This part carries both water outlets at the bow of a pumping robot, across a wet tunnel. Datum: midway between the outlets, on the part's front face.

- Outlets: centres at 132 mm left and right. Each has a 256 mm flange on the front face, six M8 threads on a 234 mm circle with one straight up, and a 203 mm tail that passes through to the rear.
- Tunnel walls: at 345 mm left and right. Beside this part they begin 55 mm up; from there their lower edge slopes down to the rear at 45 degrees.
- A beam 80 mm deep and 30 high runs behind, from wall to wall, its underside 126 mm up.
- Two towing eyes stand on the front face at 297 mm left and right, from 25 to 110 mm up.

Each outlet is pulled forward with 3.9 kN, each eye with 8 kN. Nothing may hang lower than 130 mm, for ground clearance. Flood water, outdoors; 50 a year.

The outlets hang below the beam, so their pull tries to bend this part forward. For each outlet that is 3.9 kN × 126 mm = 490 N m, on a strip 264 mm wide. At 10 mm thick it sees about 112 MPa; at 6 mm it would pass 300 and yield. So I take 10 mm S235, laser-cut and welded in.

- A band from 15 mm below the datum to 140 above spans the full 690 mm. Its top laps the beam by 14 mm for the weld.
- Its ends are 155 mm high, but only the upper 85 mm meets each wall. A towing eye, 48 mm from the wall, would bend that section alone with 384 N m: about 270 MPa, past the 235 at which S235 yields. So each eye gets an 8 mm S235 rib behind it, 80 mm deep, from 25 mm up to the beam's underside and welded to plate and beam. Even at the eye's foot, the pull bends that rib with only 8 kN × 101 mm = 808 N m: about 95 MPa.
- Below the band only two 258 mm discs remain, just enough to back the flanges. They end at 129 mm.
- The 204 mm holes clear the tails, and leave 60 mm of plate between them.
- Twelve 9 mm holes take M8 screws from behind.

CAD program (CadQuery, mm):

```python
"""Outlet plate."""

import cadquery as cq

CLEAR = {3: 3.4, 4: 4.5, 5: 5.5, 6: 6.6, 8: 9, 10: 11, 12: 13.5}
OUTLET_PLATE_T = 10
TUNNEL_Y = 345
PUMP_Y = 132
PUMP_FLANGE = 256
PUMP_PCD = 234
HOSE_D = 203
EYE_Y = 297
RIB_T = 8

part = cq.Workplane("XY").box(2 * TUNNEL_Y, 155, OUTLET_PLATE_T, centered=(True, False, False)).translate((0, -15, 0))
part = part.union(
    cq.Workplane("XY")
    .pushPoints([(-PUMP_Y, 0), (PUMP_Y, 0)])
    .circle((PUMP_FLANGE + 2) / 2)
    .extrude(OUTLET_PLATE_T)
)

# welded ribs lead the towing eyes' pull up to the beam
part = part.union(
    cq.Workplane("XY", origin=(0, 0, OUTLET_PLATE_T))
    .pushPoints([(-EYE_Y, (25 + 126) / 2), (EYE_Y, (25 + 126) / 2)])
    .rect(RIB_T, 126 - 25)
    .extrude(80)
)

for x in (-PUMP_Y, PUMP_Y):
    pump = cq.Workplane("XY", origin=(x, 0, 0))
    part = part.cut(pump.circle((HOSE_D + 1) / 2).extrude(OUTLET_PLATE_T))
    part = part.cut(pump.polarArray(PUMP_PCD / 2, 90, 360, 6).circle(CLEAR[8] / 2).extrude(OUTLET_PLATE_T))

result = part
```
